A hollow column is closed at the back by a 1.5 mm sheet band between two side plates. This part sits inside, joins band and plates, and in one place also carries an operator panel. Four per machine, 80 a year.

Measure from the side plates' screw axis, midway between the plates. The plates' inner faces are 50 mm apart. Each has one 4.5 mm hole on that axis. The band's inner face is 10 mm behind the axis. It has two 5.5 mm holes, 14 mm above the axis and 15 mm to either side. The panel's bracket sits outside the band and uses those same two holes.

Panel and arm weigh about 3 kg. The arm swings, so their centre can hang 150 mm to the side or about 180 mm behind the band. All screws go in from outside, when nobody can reach a nut.

Since no nut can be held inside, the part has to be a solid block with its own threads. I saw it from 50 x 20 mm 6061-T6 bar, 45 mm long, so the bar's width already fills the space between the plates.

The 20 mm depth puts the plate screws in the middle of the block, 10 mm from the band. Each end has two M4 threads 8 mm deep, one on the plates' screw axis and one 15 mm below it. The two M5 threads for the band run right through the 20 mm, so short band screws and the panel bracket's long ones both fit.

The 14 mm between the M5 threads and the upper M4 threads leaves 9.5 mm of metal between them. With 45 mm of height, 8 mm remains from the M5 threads' centres to the top face, and from the lower M4 threads' centres to the bottom face.

The panel's 30 N at 150 mm put 105 N on the nearer end's M4 screws and 75 N on the other end's. Hung behind, 190 mm from those screws, they turn the block with 5.7 N m, against the band. With one screw in each end, only the band would hold that, apart from the screws' grip, which can slip: about 4.2 N m would bend it just above the block, and 1.5 mm sheet 50 mm wide yields at 3.6 N m (5052-H32, 190 MPa). So each end has the second M4 thread, and the block is 45 mm high where 30 mm would hold a single one. The four screws then take about 190 N each; to be tested. I ask the plates' designer for a second 4.5 mm hole in each plate, 15 mm below the first.

CAD program (CadQuery, mm):

```python
"""Band block. Origin in the middle of its width and depth, 7 mm above the plates' upper screw axis; y points to the band, z up."""

import cadquery as cq

BOTH = (1, -1)
PITCH = {3: 0.5, 4: 0.7, 5: 0.8, 6: 1, 8: 1.25, 10: 1.5, 12: 1.75}  # ISO 261
TAP_DRILL = {3: 2.5, 4: 3.3, 5: 4.2, 6: 5, 8: 6.8, 10: 8.5}
BEAM_W = 50
ROOM = BEAM_W / 2
POST_D = 20
BAND_BLOCK_H = 45
BAND_SCREW_X = 15
BAND_SCREW_UP = 7
PLATE_SCREW_PITCH = 15  # two screws in each end keep the block from turning


def bore(plane, points, d, depth):
    return cq.Workplane(plane).pushPoints(points).circle(d / 2).extrude(depth)


def tapped(plane, points, d, depth):
    """A blind thread, drilled three pitches deeper."""
    return bore(plane, points, d, depth).union(bore(plane, points, TAP_DRILL[d], depth + 3 * PITCH[d]))


block = cq.Workplane("XY").box(BEAM_W, POST_D, BAND_BLOCK_H).translate((0, 0, -PLATE_SCREW_PITCH / 2))
for s in BOTH:
    end = cq.Plane(origin=(s * ROOM, 0, 0), xDir=(0, -s, 0), normal=(-s, 0, 0))
    block = block.cut(tapped(end, [(0, -BAND_SCREW_UP - down) for down in (0, PLATE_SCREW_PITCH)], 4, 8))
front = cq.Plane.named("XZ", origin=(0, POST_D / 2, 0))
block = block.cut(bore(front, [(s * BAND_SCREW_X, BAND_SCREW_UP) for s in BOTH], 5, POST_D))

result = block
```
